Each of these cross pieces carries two suction cups of a robot gripper. It hangs under a 25 mm wide beam and crosses it at right angles, held by one M6 x 35 screw that comes down through 25 mm of that beam.

Datum: middle of the top face. The cups sit at 90 mm to each side. Every cup hangs on a stem with a G1/8 male thread 13 long, screwed in from below; a tube fitting with a G1/8 male thread 6 long goes in from above. Air at -0.6 bar must pass from one to the other. A cup pulls 100 N at most. Fitters swap cups and turn the bars to suit a new moulding. Low weight counts, since it rides on the robot's arm. With spare grippers there are twelve per robot, so 3,600 a year.

The bar is also the air joint. A G1/8 hole runs right through it at each cup, so stem and fitting share one thread and the bar needs no separate air block. They use 13 + 6 = 19 mm, so a 25 mm height leaves a gap between them for the air.

The section is a 25 mm square with a clamp groove 6 wide and 4.5 deep in two sides. That leaves a solid web of 16, and 3 mm of metal beside each G1/8 thread. Strength is no issue: 100 N at 90 mm is 9 N m, or about 4 MPa beside the middle thread.

At 3,600 bars of 220 mm, some 800 m a year, an own extrusion in 6063-T6 pays, and each bar only needs sawing, drilling and tapping in a jig. The M6 thread in the middle is blind and 13 deep for the screw's last 10 mm. One screw lets the bar be turned. It is anodised.

The part in CadQuery (millimetres):

```python
"""Gripper bar."""

import cadquery as cq

G18 = 9.73  # G1/8 pipe thread, major diameter
PITCH = {6: 1}
CORE = {6: 5}
BAR_SIDE = 25
BAR_END = 20
STEM_PITCH = 180


def bar_body(length):
    """A square with a solid web and a clamp groove in its left and right sides."""
    h = BAR_SIDE / 2
    groove = (
        cq.Workplane("XY")
        .box(4.5, length, 6)
        .edges("|Y and <X")
        .fillet(1)
        .translate((h - 4.5 / 2, 0, -h))
    )
    return (
        cq.Workplane("XY")
        .box(BAR_SIDE, length, BAR_SIDE)
        .edges("|Y")
        .fillet(1.5)
        .translate((0, 0, -h))
        .cut(groove)
        .cut(groove.mirror("YZ"))
    )


pitch = STEM_PITCH

bar = (
    bar_body(pitch + 2 * BAR_END)
    .copyWorkplane(cq.Workplane("XY"))
    .pushPoints([(0, 0)])
    .hole(6, 13)
    .pushPoints([(0, 0)])
    .hole(CORE[6], 13 + 3 * PITCH[6])
    .pushPoints([(0, -pitch / 2), (0, pitch / 2)])
    .hole(G18)
)

result = bar
```
